This part joins a robot's roll reducer to its wrist housing and encloses two wrist motors. From its front face, the reducer's 110 mm output flange seats 167 mm behind, with eight M4 screws on a 102 mm circle, and the elbow's 130 mm edge lies at 171 mm, where a 4 mm key must enter both parts at zero, on top and 59.5 mm from the axis; in front sits the housing, 99 mm round but with flats 86 mm apart at its sides and 94 mm apart above and below, with four M5 screws at ±31 mm across and ±15 mm up, tightened to 8 kN under 15 mm washers, and 5 mm pins at ±36 mm. The motors, 40 mm square and 20.5 mm above and below the axis, reach 90 mm in, and their plugs must be reached from below; a crash puts 2.2 kN sideways 395 mm ahead of the front face, and 300 are needed a year.

A hollow, tapering body with closed-in ends is a cored casting. At 300 a year that means sand, and A356 keeps weight off the elbow and shoulder.

Outside it narrows from 126 mm to 99 mm, to meet both neighbours. The wall is 4.5 mm, set by what the mould fills: the crash makes 2.2 kN × 0.41 m on about 30,000 mm³ at the slim end, 30 MPa.

At the rear a thick ring with a 90 mm bore takes the M4 threads, and a recess 3 mm deep centres the reducer. The tube ends 1 mm short of the elbow.

The front is a plate 12 mm thick at the screws, with a 44 × 85 mm opening that passes the motors with 2 mm to spare. Under the washers, 8 kN makes 52 MPa; bare screw heads would press about 240 MPa into the aluminium.

A 44 × 38 mm hatch opening below, on a flat pad, lies just behind the motors, at their plugs.

CAD program (CadQuery, mm):

```python
"""Forearm tube. The origin is the wrist's centre, on the tube's axis and 215 mm ahead of its front face; x points forward and z up."""

import math
import cadquery as cq

FOREARM_L = 640
STOCK = 3
PITCH = {4: 0.7}
CLEAR = {5: 5.5}
SERVO_W = 40
R_OUTPUT_X = 258
R_OUTPUT_D = 110
R_OUTPUT_PCD = 102
R_SCREWS = 8
R_NOTCH_R = 59.5
TUBE_REAR = -385
TUBE_FRONT = -215
TUBE_WALL = 4.5
TUBE_LUG_T = 12
TUBE_ROWS = [(-388, 63), (-368, 62), (-320, 55), (-262, 50), (-212, 49.5)]  # x, radius
TUBE_SCREWS, TUBE_DOWEL_Y = [(sy * 31, sz * 15) for sy in (-1, 1) for sz in (-1, 1)], 36
HATCH_X = -337
HATCH_Z = -63
HATCH_L = 76
HATCH_W = 60
HATCH_SCREWS = [(-28, -21), (-28, 21), (31, 0)]
SERVO_Z = 20.5
DRILL_POINT = 118

HATCH = cq.Plane((HATCH_X, 0, HATCH_Z), (1, 0, 0), (0, 0, -1))
TUBE_SEAT_X = R_OUTPUT_X - FOREARM_L
TUBE_SEAT = cq.Plane((TUBE_SEAT_X, 0, 0), (0, -1, 0), (-1, 0, 0))


def on_forearm(x):
    return cq.Workplane("YZ", origin=(x, 0, 0))


def tapped(places, m, length, run_out=3):
    """Tapped holes, with their drill points, down from the places on a workplane."""
    r = round(m - PITCH[m], 1) / 2
    depth = length + run_out * PITCH[m]
    tip = depth + r / math.tan(math.radians(DRILL_POINT / 2))
    hole = (
        cq.Workplane("XZ")
        .polyline([(0, -tip), (r, -depth), (r, -length), (m / 2, -length), (m / 2, 0), (0, 0)])
        .close()
        .revolve(360, (0, 0, 0), (0, 1, 0))
        .val()
    )
    return places.eachpoint(lambda loc: hole.moved(loc), True)


def tube_body(inset, x0, x1):
    rows = [(x, r - inset) for x, r in TUBE_ROWS]
    return (
        cq.Workplane("XY")
        .moveTo(*rows[0])
        .spline(rows[1:], includeCurrent=True)
        .lineTo(rows[-1][0], 0)
        .lineTo(rows[0][0], 0)
        .close()
        .revolve(360, (0, 0, 0), (1, 0, 0))
        .intersect(on_forearm(x0).rect(200, 200).extrude(x1 - x0))
    )


# Tube with the hatch's boss
hatch_boss = (
    cq.Workplane(HATCH)
    .workplane(offset=-26)
    .placeSketch(cq.Sketch().rect(HATCH_L + 8, HATCH_W + 8).vertices().fillet(19))
    .extrude(26, taper=6)
)
outer = tube_body(0, TUBE_REAR, TUBE_FRONT).union(hatch_boss)

# Room inside, around the hatch screws' posts
bore = 2 * (TUBE_ROWS[-1][1] - TUBE_WALL)
posts = cq.Workplane(HATCH).pushPoints(HATCH_SCREWS).circle(13 / 2).extrude(-17)
hatch_opening = (
    cq.Workplane(HATCH)
    .workplane(offset=-30)
    .center(1, 0)
    .rect(44, 38)
    .extrude(38)
    .edges("|Z")
    .fillet(9)
)
room = (
    tube_body(TUBE_WALL, TUBE_REAR + 19, TUBE_FRONT - TUBE_LUG_T - 2)
    .cut(posts)
    .union(on_forearm(TUBE_REAR - 10).circle(bore / 2).extrude(30))
    .union(hatch_opening)
)

# R output pilot, with a 0.5 mm lead
pilot_r = R_OUTPUT_D / 2
pilot = (
    cq.Workplane("XY")
    .polyline([
        (TUBE_SEAT_X, 0),
        (TUBE_SEAT_X, pilot_r),
        (TUBE_REAR + 0.5, pilot_r),
        (TUBE_REAR, pilot_r + 0.5),
        (TUBE_REAR, 0),
    ])
    .close()
    .revolve(360, (0, 0, 0), (1, 0, 0))
)
output_screws = tapped(
    cq.Workplane(TUBE_SEAT).polarArray(R_OUTPUT_PCD / 2, 22.5, 360, R_SCREWS), 4, 11
)

# Half of a 4 mm keyway across the R joint's seam, which a key enters at zero only
key_notch = (
    on_forearm(TUBE_REAR - 1)
    .center(0, R_NOTCH_R + 9 / 2)
    .rect(4, 9)
    .extrude(7)
    .edges("|X")
    .fillet(1.6)
)

motors_way = (
    on_forearm(TUBE_FRONT - TUBE_LUG_T - STOCK)
    .rect(SERVO_W + 2 * 2, SERVO_W + 2 * SERVO_Z + 2 * 2)
    .extrude(TUBE_LUG_T + STOCK + 1)
    .edges("|X")
    .fillet(7)
)

# thick washers spread 8 kN of preload to 52 MPa
screw_seats = (
    on_forearm(TUBE_FRONT - TUBE_LUG_T)
    .pushPoints(TUBE_SCREWS)
    .circle(16 / 2)
    .extrude(-(STOCK + 0.5))
)
wrist_screws = (
    on_forearm(TUBE_FRONT)
    .pushPoints(TUBE_SCREWS)
    .circle(CLEAR[5] / 2)
    .extrude(-(TUBE_LUG_T + 1))
)
dowels = (
    on_forearm(TUBE_FRONT)
    .pushPoints([(-TUBE_DOWEL_Y, 0), (TUBE_DOWEL_Y, 0)])
    .circle(5 / 2)
    .extrude(-(TUBE_LUG_T + STOCK))
)
hatch_screws = tapped(cq.Workplane(HATCH).pushPoints(HATCH_SCREWS), 4, 8)

result = (
    outer.cut(room)
    .cut(pilot)
    .cut(output_screws)
    .cut(motors_way)
    .cut(key_notch)
    .cut(screw_seats)
    .cut(wrist_screws)
    .cut(dowels)
    .cut(hatch_screws)
)
```
